In the elbow of a spray robot, a braided wiring harness passes along the joint's axis through a hollow steel trunnion and winds and unwinds as the joint swings through 260°. A liner is needed that keeps the harness off every metal edge and leaves it a clear way of at least 26 mm. Measured inward from the trunnion's outer face, its 32 mm bore is 22 mm long; beyond it, from 22 to 29.5 mm, lies a 48 mm hole in the elbow casting, which turns round the harness. Four screw heads of 5.7 mm diameter stand on the outer face, on a 47 mm circle. The liner stays with the trunnion and feels only the drag of the greased harness, inside a sealed arm. 300 are needed a year.

The harness rubs here at every swing, so the liner is acetal: slippery, and soft enough to spare the braid. It is turned and bored from rod, since 300 a year don't pay for a mould.

The outside is 32.08 mm, a 0.08 mm press in the 32 mm bore. Drag is the only load, so no screws are needed. A wall of about 1.5 mm leaves a 29 mm way, above the 26 mm asked.

Under its flange the tube is 31 mm long. It passes the trunnion and ends 1.5 mm beyond the casting's turning hole, so the harness can't touch that edge.

The flange, 40 mm across and 2 mm thick, sets the depth and covers the trunnion's outer mouth. The screw heads leave a 47 - 5.7 = 41.3 mm circle free, so it clears them by 0.65 mm. Both mouths of the bore are chamfered 0.4 mm for the wires, and the leading outer edge likewise for pressing in.

The part in OpenSCAD (millimetres):

```openscad
// J3 cable tube.

$fn = 96;

J3_TRUNNION_BORE = 32;
J3_TUBE = [J3_TRUNNION_BORE, 31, 40, 2];  // diameter, length, flange, its thickness
PLASTIC_TIGHT = 0.08;  // the tube is pressed in
TUBE_WALL = 1.5;

// A sleeve that hangs below its flange, with a lead-in at each mouth.
module flanged_sleeve(bore, d, length, flange, thick) {
    c = 0.4;
    r = d / 2;
    inner = bore / 2;
    rotate_extrude()
        polygon([
            [inner + c, -length],
            [r - c, -length],
            [r, c - length],
            [r, 0],
            [flange / 2, 0],
            [flange / 2, thick],
            [inner + c, thick],
            [inner, thick - c],
            [inner, c - length]
        ]);
}

flanged_sleeve(
    bore = J3_TUBE[0] - 2 * TUBE_WALL,
    d = J3_TUBE[0] + PLASTIC_TIGHT,
    length = J3_TUBE[1],
    flange = J3_TUBE[2],
    thick = J3_TUBE[3]
);
```
